Please design the shaft that turns two eccentric plastic lobes, which press an MDF strip against the work on a router fixture. Each fixture has three, so 9,000 a year.

All depths are from the top of the aluminium beam it stands in. The bore is 8.5 mm wide and 62 mm deep. Two windows cut across it, from 4 to 23 mm and from 29 to 48 mm. The lobes sit in them with their middles at 12.5 and 37.5 mm. Their bores taper from 8.85 to 8.49 mm, and each has a 4.1 mm cross hole for a bought M4 × 16 set screw that must drive it.

A spring, 8 mm outside and 9.5 mm long, stands on the bore's floor and pushes the shaft up with 90 N. The user turns the shaft from above through half a turn with a 4 mm hex key, up to 4 N·m. It must stay below the beam's top. Expect wood dust.

The length follows from the stack: 62 − 9.5 for the spring − 0.5 to stay under the top = 52 mm. A plain 8.4 mm diameter turns freely in the 8.5 mm bore and passes both lobes from above. It is guided above, between and below the windows.

Two M4 threads cross the shaft 12 and 37 mm below its end, in line with the lobes' holes. The set screw runs through lobe and shaft, so it drives by shear and doesn't depend on friction. The thread leaves 2.2 mm of metal on each side.

The hex socket is 4 mm across flats and 3 mm deep, and ends 7 mm above the first thread. Both ends have 0.5 mm chamfers, which lead the shaft through the lobes.

Stainless 304 needs no plating that would wear off in the bore. At 9,000 a year the blank is cold headed with its socket, then cross drilled and tapped in a jig.

The part in OpenSCAD (millimetres):

```openscad
// Cam shaft. z = 0 is its upper end, 0.5 mm below the beam's top, and z points up.

$fn = 96;

BREAK = 0.5;  // chamfer on both ends
KEY = 4;  // for the user's hex key, across flats
SOCKET_DEPTH = 3;
M4 = 4;
TOP = 43;  // the beam's top, above the bench that the fixture stands on
CAM_TOP = TOP - 0.5;
CAM_D = 8.4;
CAM_L = 52;
HUB_H = 17;
WINDOW_H = 19;
WINDOW_Z = [TOP - 13.5, TOP - 38.5];
LOBE_Z = [for (z = WINDOW_Z) z + (WINDOW_H - HUB_H) / 2];
eps = 0.01;

module shaft() {
    hull() {
        translate([0, 0, -CAM_L])
            cylinder(d = CAM_D - 2 * BREAK, h = CAM_L);
        translate([0, 0, BREAK - CAM_L])
            cylinder(d = CAM_D, h = CAM_L - 2 * BREAK);
    }
}

module holes() {
    for (z = LOBE_Z)
        translate([0, 0, z - CAM_TOP])
            rotate([90, 0, 0])
                cylinder(d = M4, h = 2 * CAM_D, center = true);
}

module socket() {
    translate([0, 0, -SOCKET_DEPTH])
        cylinder(d = KEY / cos(30), h = SOCKET_DEPTH + eps, $fn = 6);
}

difference() {
    shaft();
    holes();
    socket();
}
```
